This trim panel fills a recess along the back of a small indoor quadcopter, where it keeps the power button in and lets warm air out. Measured rearward from the crest of the back, the recess runs from -1.1 to 22.6 mm, is 9.5 mm wide with corners of 2.3 mm radius in front and 3.1 mm at the rear, and lies 1.3 mm below a ridge line of 64 mm radius; its floor has an air opening 6.7 mm wide from 6.6 to 20.9 mm. A 5.2 mm button at 2.7 mm rises to 1.36 mm above the ridge, its ears span up to 6.6 mm and must stop 0.3 mm below the ridge line, a thumb may press with 30 N, and 200,000 panels are needed a year.

The panel has to follow a curved ridge, stop the button's ears at a set height and pass air. ABS, injection moulded, gives all three in one piece, and it can be cemented into the recess.

It measures 9.3 x 23.5 mm, 0.1 mm clear all round. Top and underside follow arcs about the ridge's own centre. It stands 0.7 mm proud, so the button still rises above it and can be felt.

I core it from below to a 1 mm roof. That puts the roof's underside 0.3 mm below the ridge line, just where the ears must stop. A rim 1.2 mm wide, but 0.95 mm at the front where the button's hole cuts into it, is left to stand on the recess floor and take the thumb's push.

The button passes through a 5.5 mm hole with 0.15 mm of play a side. Eleven slots of 1.1 x 1.7 mm, in three rows, all lie over the air opening. A 0.75 mm chamfer softens the upper edge.

The part in FreeCAD (millimetres):

```python
"""Top panel."""

import math

import FreeCAD as App
import Part
from FreeCAD import Vector

WALL = 1
SEAM = 14.2
SPINE_Y, SPINE_Z = -10.5, 23.8  # the highest point of the back
SPINE_R = 64
PANEL_W, PANEL_FRONT, PANEL_REAR = 9.3, -11.5, 12
PANEL_FRONT_R, PANEL_REAR_R = 2.2, 3
PANEL_PROUD, PANEL_EDGE = 0.7, 0.75
PANEL_SUNK = 1.3  # its seat, under the spine
VENT_W, VENT_L, VENT_PITCH, VENT_X = 1.1, 1.7, 3.4, 2.5
VENT_SIDE_Y, VENT_MIDDLE_Y = -2.9, 2.1
VENTS = [(x, VENT_SIDE_Y + k * VENT_PITCH) for x in (-VENT_X, VENT_X) for k in range(4)] + [(0, VENT_MIDDLE_Y + k * VENT_PITCH) for k in range(3)]
BUTTON_Y, BUTTON_TOP, BUTTON_D = -7.8, 25.1, 5.2
BUTTON_PLAY = 0.15


def line(a, b):
    return Part.LineSegment(a, b).toShape()


def arc(a, b, c):
    return Part.Arc(a, b, c).toShape()


def panel_prism(grow, low, high):
    """The panel's outline, grown all round, between two arcs at these heights over the spine."""
    x = PANEL_W / 2 + grow
    front, rear = PANEL_FRONT - grow, PANEL_REAR + grow
    fr, rr = PANEL_FRONT_R + grow, PANEL_REAR_R + grow
    fm, rm = fr * (1 - math.sqrt(0.5)), rr * (1 - math.sqrt(0.5))  # inset of the middle of each corner

    def p(px, py):
        return Vector(px, py, SEAM)

    outline = Part.Wire([
        line(p(-x + fr, front), p(x - fr, front)),
        arc(p(x - fr, front), p(x - fm, front + fm), p(x, front + fr)),
        line(p(x, front + fr), p(x, rear - rr)),
        arc(p(x, rear - rr), p(x - rm, rear - rm), p(x - rr, rear)),
        line(p(x - rr, rear), p(-x + rr, rear)),
        arc(p(-x + rr, rear), p(-x + rm, rear - rm), p(-x, rear - rr)),
        line(p(-x, rear - rr), p(-x, front + fr)),
        arc(p(-x, front + fr), p(-x + fm, front + fm), p(-x + fr, front)),
    ])
    prism = Part.Face(outline).extrude(Vector(0, 0, SPINE_Z + high + 1 - SEAM))

    def on_arc(y, height):
        r = SPINE_R + height
        return Vector(-PANEL_W, y, SPINE_Z - SPINE_R + math.sqrt(r**2 - (y - SPINE_Y) ** 2))

    y0, y1 = PANEL_FRONT - 1, PANEL_REAR + 1
    band = Part.Wire([
        arc(on_arc(y0, low), on_arc(SPINE_Y, low), on_arc(y1, low)),
        line(on_arc(y1, low), on_arc(y1, high)),
        arc(on_arc(y1, high), on_arc(SPINE_Y, high), on_arc(y0, high)),
        line(on_arc(y0, high), on_arc(y0, low)),
    ])
    return prism.common(Part.Face(band).extrude(Vector(2 * PANEL_W, 0, 0)))


def vent(x, y):
    """A slot along Y, up through the panel."""
    r, h = VENT_W / 2, (VENT_L - VENT_W) / 2
    slot = Part.Wire([
        line(Vector(x + r, y - h, SEAM), Vector(x + r, y + h, SEAM)),
        arc(Vector(x + r, y + h, SEAM), Vector(x, y + h + r, SEAM), Vector(x - r, y + h, SEAM)),
        line(Vector(x - r, y + h, SEAM), Vector(x - r, y - h, SEAM)),
        arc(Vector(x - r, y - h, SEAM), Vector(x, y - h - r, SEAM), Vector(x + r, y - h, SEAM)),
    ])
    return Part.Face(slot).extrude(Vector(0, 0, BUTTON_TOP - SEAM))


panel = panel_prism(0, -PANEL_SUNK, PANEL_PROUD)
largest = sorted(panel.Faces, key=lambda f: f.Area)[-2:]
top = max(largest, key=lambda f: f.CenterOfMass.z)
panel = panel.makeChamfer(PANEL_EDGE, top.Edges)
panel = panel.cut(panel_prism(-WALL - 0.2, -2 * PANEL_SUNK, PANEL_PROUD - WALL))  # cored from below

button = Part.makeCylinder(BUTTON_D / 2 + BUTTON_PLAY, BUTTON_TOP - SEAM, Vector(0, BUTTON_Y, SEAM))
panel = panel.cut([vent(x, y) for x, y in VENTS] + [button])

result = panel
Part.show(result)
```
